An actuator's rod runs inside a tube that joins gearbox to front cap, outdoors. Please design that tube. It is 223 mm long between its two gaskets.

Measure from the rod's axis, with 0° towards the motor.
- Four M3 screws enter each end by 7.2 mm, at radius 14.6 mm and ±41° and ±124°.
- A Ø25.7 plastic slider travels inside. It has Ø7.1 keyways centred on those four positions, within half a degree, and must be kept from turning against 3.6 N m. Away from the motor it is cut flat, 10 mm from the axis, and a cam stands out from the flat to 15.2 mm, beside the switches whose buttons it presses.
- On the side away from the motor lies a full-length switch strip, 17 mm wide and 1 mm thick, its back 17.9 mm from the axis. It slides in from the end and must not lift. A moulding mark up to 0.5 mm high stands on the middle of its back. Its switches are 6.4 mm thick and reach 6.3 mm to one side and 8.7 mm to the other. Only their buttons and terminals, at mid-thickness, reach that far; the bodies end at 4.7 mm and 5.5 mm.

If a switch fails, the end stop pulls the tube with 3.2 kN. Yearly need: 20,000.

Everything the tube has to do is the same along its length, so one extruded section does it, sawn, faced and tapped at the ends. 6063-T6 extrudes well with 1.5 mm walls and anodises for outdoor use.

The bore is Ø26 round the slider. Four Ø6.8 ribs carry the screw ports and stand 1.8 mm into the bore, where they are also the slider's keys. At 3.6 N m each takes about 75 N. The ports are Ø2.5, ready for an M3 tap, and a 1.2 mm slit opens each to the bore, so the die needs no separate core for them. Threads run 10 mm deep at each end. The 3.2 kN stop load falls mostly on the two screws at ±124°, which lie nearer the axis line: 3200 x 11.0 / 19.2 / 2 = 920 N, or 182 MPa, on each.

On the far side a flat-bottomed channel takes the switch strip. Two ledges, 14.6 mm apart, hold its edges down with 0.3 mm of play. A groove in the floor, 4 mm wide and 0.5 mm deep, clears the moulding mark.

The model, in build123d:

```python
"""Guide tube."""

from functools import cache
from math import cos, radians, sin, tan
from build123d import *

def polar(radius, angle, about=(0, 0)):
    return (about[0] + radius * cos(radians(angle)), about[1] + radius * sin(radians(angle)))


GATE_ROOM = 0.6  # for a gate's vestige, where a moulding slides or seats
TAP_DRILL = {2: 1.6, 3: 2.5}
TUBE_L = 223
TUBE_D, RIB_D = 29, 6.8
TUBE_WALL = 1.5
PORT_CIRCLE, PORT_ANGLES, PORT_SLIT, PORT_THREAD = 14.6, (41, -41, 124, -124), 1.2, 10
PORTS = [polar(PORT_CIRCLE, angle) for angle in PORT_ANGLES]
CHANNEL_Y, CHANNEL_W, CHANNEL_MOUTH = -19.5, 20.4, 24.4
STRIP_T = 1
STRIP_Y = CHANNEL_Y + TUBE_WALL + 0.1
LEDGE_W, LEDGE_T, LEDGE_PLAY = 14.6, 1, 0.2
SPRUE_GROOVE_W = 4  # in the channel's floor, for the vestige of the strip's sprue


def discs(points, d):
    with BuildSketch() as sketch:
        with Locations(*points):
            Circle(d / 2)
    return sketch.sketch


def rounds(points, d, start, end, draft=0):
    """Round bosses or holes, d across at the start."""
    with BuildPart() as part:
        with Locations(*[Pos(x, y, start) * Rot(180 * (end < start), 0, 0) for x, y in points]):
            height = abs(end - start)
            if draft:
                Cone(d / 2, d / 2 - height * tan(radians(draft)), height, align=(Align.CENTER, Align.CENTER, Align.MIN))
            else:
                Cylinder(d / 2, height, align=(Align.CENTER, Align.CENTER, Align.MIN))
    return part.part


def corners_of(sketch):
    """The vertices at which the outline has a kink."""
    def kinked(vertex):
        spot = Vector(vertex)
        ways = [edge % end for edge in sketch.edges() for end in (0, 1) if (edge @ end - spot).length < 1e-4]
        return abs(ways[0].dot(ways[1])) < 0.995
    return [vertex for vertex in sketch.vertices() if kinked(vertex)]


def channel_outline(inset=0):
    half, mouth = CHANNEL_W / 2 - inset, CHANNEL_MOUTH / 2 - inset
    with BuildSketch() as sketch:
        Polygon((CHANNEL_Y + inset, -half), (PORTS[2][0], -mouth), (PORTS[2][0], mouth), (CHANNEL_Y + inset, half), align=None)
        fillet(sketch.vertices().group_by(Axis.X)[0], 2 - inset)
    return sketch.sketch


@cache
def tube_outline():
    with BuildSketch() as sketch:
        Circle(TUBE_D / 2)
        add(discs(PORTS, RIB_D))
        add(channel_outline())
        fillet(corners_of(sketch), 0.5)
    return sketch.sketch


@cache
def tube_room():
    """The inside of the tube: the ribs stand into the bore, and key the slider."""
    with BuildSketch() as sketch:
        Circle(TUBE_D / 2 - TUBE_WALL)
        add(channel_outline(TUBE_WALL))
        add(discs(PORTS, RIB_D), mode=Mode.SUBTRACT)
        fillet(corners_of(sketch), 0.4)
    return sketch.sketch


@cache
def tube_section():
    """The extruded section, with slit screw ports, the ledges that hold the switch strip and the groove under it."""
    with BuildSketch() as room:
        add(tube_room())
        for side in (1, -1):
            with Locations((STRIP_Y + STRIP_T + LEDGE_PLAY + LEDGE_T / 2, side * (LEDGE_W / 2 + 2))):
                RectangleRounded(LEDGE_T, 4, 0.4, mode=Mode.SUBTRACT)
        with Locations((STRIP_Y, 0)):
            RectangleRounded(2 * GATE_ROOM, SPRUE_GROOVE_W, 0.4)
        add(discs(PORTS, TAP_DRILL[3]))
        for angle, port in zip(PORT_ANGLES, PORTS):
            with Locations(Pos(*port) * Rot(0, 0, angle)):
                Rectangle(RIB_D, PORT_SLIT, align=(Align.MAX, Align.CENTER))
    with BuildSketch() as sketch:
        add(tube_outline())
        add(room.sketch, mode=Mode.SUBTRACT)
    return sketch.sketch


with BuildPart() as part:
    extrude(tube_section(), TUBE_L)
    add(rounds(PORTS, 3, 0, PORT_THREAD), mode=Mode.SUBTRACT)
    add(rounds(PORTS, 3, TUBE_L, TUBE_L - PORT_THREAD), mode=Mode.SUBTRACT)

result = part.part
```
